This part tops an indoor robot and carries 20 kg. With y rearward from the front axle, it rests on posts with M5 ends at (±100, −40), (±140, 108), (±140, 340) and (±185, 464), and takes flush M4 screws at (±120, 547) and (±126, 565), a camera plate on M3 at (±32, −28), camera screws from below at (±14, −22), a lidar plate on three M3 on a 59 mm circle round (0, 51), one foremost, with a central grommet, a stand on M4 at (0, 480) and (0, 503), 22 mm buttons at (±164, 479), an M8 socket at (58, 484) and a 12 mm grommet at (−58, 478). Plugs near (0, 342) need access from above, side panels stand against its edges at x = ±150 from y = 102 to 415 and on along 45 degree flares, tyres stand outside x = ±227, and the front ones swing in to (±189, 83); 200 a year.

Everything here can mount on a flat plate, so I laser-cut it from 3.42 mm 6061 sheet, drill and tap it, and anodise it.

The payload bends the plate between posts 280 mm apart. A 200 mm wide strip carries 200 N x 280 / 4 = 14 N m at 36 MPa and sags about 2 mm. The edges, taken as 60 mm wide, span 232 mm between posts and add about 2 mm at 50 MPa.

The plate is 416 mm wide at both axles, 19 mm inside each straight tyre. From y = 38 it tapers to a 300 mm waist, which puts its edge near x = 167 where the turned tyre reaches 189. Behind the waist it flares at 45 degrees to full width again.

A 126 x 119 mm opening at (0, 342) gives hands and plugs their way in. The M3 holes for the camera and lidar plates are tapped straight into the deck, which holds almost seven turns. The tail and buffer screws are countersunk flush. Spare M3 and M5 holes take the users' own equipment.

The part in FreeCAD (millimetres):

```python
"""Deck plate."""

import math
import FreeCAD as App
import Part
from FreeCAD import Vector

SIDES = (1, -1)
CLEAR = {3: 3.4, 4: 4.5, 5: 5.5}
SINK = {3: 6.8, 4: 9}  # ISO 10642 countersinks


def both(points):
    """The points and their mirror images across the centre plane, the left side first."""
    return [(side * p[0], *p[1:]) for side in SIDES for p in points]


def grid(x, y, wide, long):
    """The four corners of a hole pattern."""
    return [(x + i * wide / 2, y + j * long / 2) for i in SIDES for j in SIDES]


def circle(radius, count, start=0):
    return [(radius * math.cos(a), radius * math.sin(a)) for a in (math.radians(start + 360 * k / count) for k in range(count))]


def shifted(points, x, y):
    return [(x + a, y + b) for a, b in points]


PLATE = 3.42
WHEELBASE = 600
WHEEL_R = 90
FLOOR_Z = 55
POST_L = 100
POST_W = 20
DECK_UNDER = FLOOR_Z + POST_L
NOSE_Y, WING_X, WAIST_X, WAIST_FRONT, WAIST_REAR = -50, 208, 150, 102, 415
WING_REAR = (WING_X, 38)
HALF_OUTLINE = [(155, NOSE_Y), (WING_X, -18), WING_REAR, (WAIST_X, WAIST_FRONT), (WAIST_X, WAIST_REAR), (WING_X, WAIST_REAR + WING_X - WAIST_X)]
DECK_TAIL = 613
OPENING, OPENING_Y = (126, 119), 342
WAIST_POSTS_Y, SLANT_POST = (108, 340), 60  # the last one stands this far along the 45 degree flare
FLARE = math.sqrt(0.5)
POSTS = [(100, NOSE_Y + POST_W / 2), *[(WAIST_X - POST_W / 2, y) for y in WAIST_POSTS_Y],
         (WAIST_X + (SLANT_POST - POST_W / 2) * FLARE, WAIST_REAR + (SLANT_POST + POST_W / 2) * FLARE)]
SPARE_HOLES = both([(124, -40), (189, 8), (176, 61), (140, 193), (140, 275), (138, 415)])
DECK_SPARE_HOLES = [*both([(88, 244)]), (-35, 98), (-35, 201)]
ACCESSORY_HOLES = [*grid(-90, 153, 76, 41), *grid(0, 201, 94, 62), (-27, 170), (-27, 232), (95, 510), (-120, 481),
                   *both([(119, 288), (97, 370), (140, 447), (120, 510)])]
SPARE_PORT, SPARE_PORT_D = (0, 133), 22
LEAD_PORT, LEAD_PORT_D = (-58, 478), 12
SOCKET_AT = (58, 484)
SOCKET_HOLE = 8.3
BUTTON_AT, BUTTON_HOLE = (164, 479), 22.3
TAIL_SCREW_Y = 547
TAIL_TOP_X = (-120, 120)
SWING = 5
CARRIER_W = 70
CARRIER_HIGH = 23
CARRIER_FRONT = WHEELBASE - CARRIER_W / 2
BUFFER = (20, 30)
BUFFER_X = (DECK_UNDER - BUFFER[1] - WHEEL_R - CARRIER_HIGH / math.cos(math.radians(SWING))) / math.tan(math.radians(SWING)) - BUFFER[0] / 2
BUFFERS = both([(BUFFER_X, CARRIER_FRONT)])
CAMERA_PLATE_Y = -22
CAMERA_PLATE_SCREWS = both([(32, -6)])
CAMERA_SCREWS = both([(14, 0)])
LIDAR_Y = 51
LIDAR_PORT = 18
LIDAR_PLATE_SCREWS = circle(29.5, 3, 270)
STAND_BASE_Y = 498
STAND_SCREWS = [(0, -18), (0, 5)]


def drill(points, d):
    """Holes through the plate."""
    return [Part.makeCylinder(d / 2, PLATE, Vector(x, y, 0)) for x, y in points]


def sink(points, size):
    r = SINK[size] / 2
    return [Part.makeCone(0, r, r, Vector(x, y, PLATE - r)) for x, y in points]


def rounded(solid, radius):
    """The solid with its upright edges rounded."""
    return solid.makeFillet(radius, [e for e in solid.Edges if e.BoundBox.ZLength > PLATE / 2])


def plate_outline(tail):
    half = [*HALF_OUTLINE, (WING_X, tail)]
    points = [Vector(x, y, 0) for x, y in half + [(-x, y) for x, y in reversed(half)]]
    return Part.Face(Part.makePolygon(points + points[:1]))


DECK_TAPS = shifted(CAMERA_PLATE_SCREWS, 0, CAMERA_PLATE_Y) + shifted(LIDAR_PLATE_SCREWS, 0, LIDAR_Y)
DECK_SINKS = [(x, TAIL_SCREW_Y) for x in TAIL_TOP_X] + BUFFERS

deck = rounded(plate_outline(DECK_TAIL).extrude(Vector(0, 0, PLATE)), 2)
opening = Part.makeBox(*OPENING, PLATE, Vector(-OPENING[0] / 2, OPENING_Y - OPENING[1] / 2, 0))
deck = deck.cut(rounded(opening, 2))
holes = []
for points, d in ((both(POSTS) + SPARE_HOLES + DECK_SPARE_HOLES, CLEAR[5]),
                  (ACCESSORY_HOLES + shifted(CAMERA_SCREWS, 0, CAMERA_PLATE_Y), CLEAR[3]), (both([BUTTON_AT]), BUTTON_HOLE),
                  ([SPARE_PORT], SPARE_PORT_D), ([LEAD_PORT], LEAD_PORT_D), ([SOCKET_AT], SOCKET_HOLE), ([(0, LIDAR_Y)], LIDAR_PORT + 6),
                  (shifted(STAND_SCREWS, 0, STAND_BASE_Y) + DECK_SINKS, CLEAR[4]), (DECK_TAPS, 3)):
    holes += drill(points, d)
deck = deck.cut(holes)
deck = deck.cut(sink(DECK_SINKS, 4))

result = deck
Part.show(result)
```
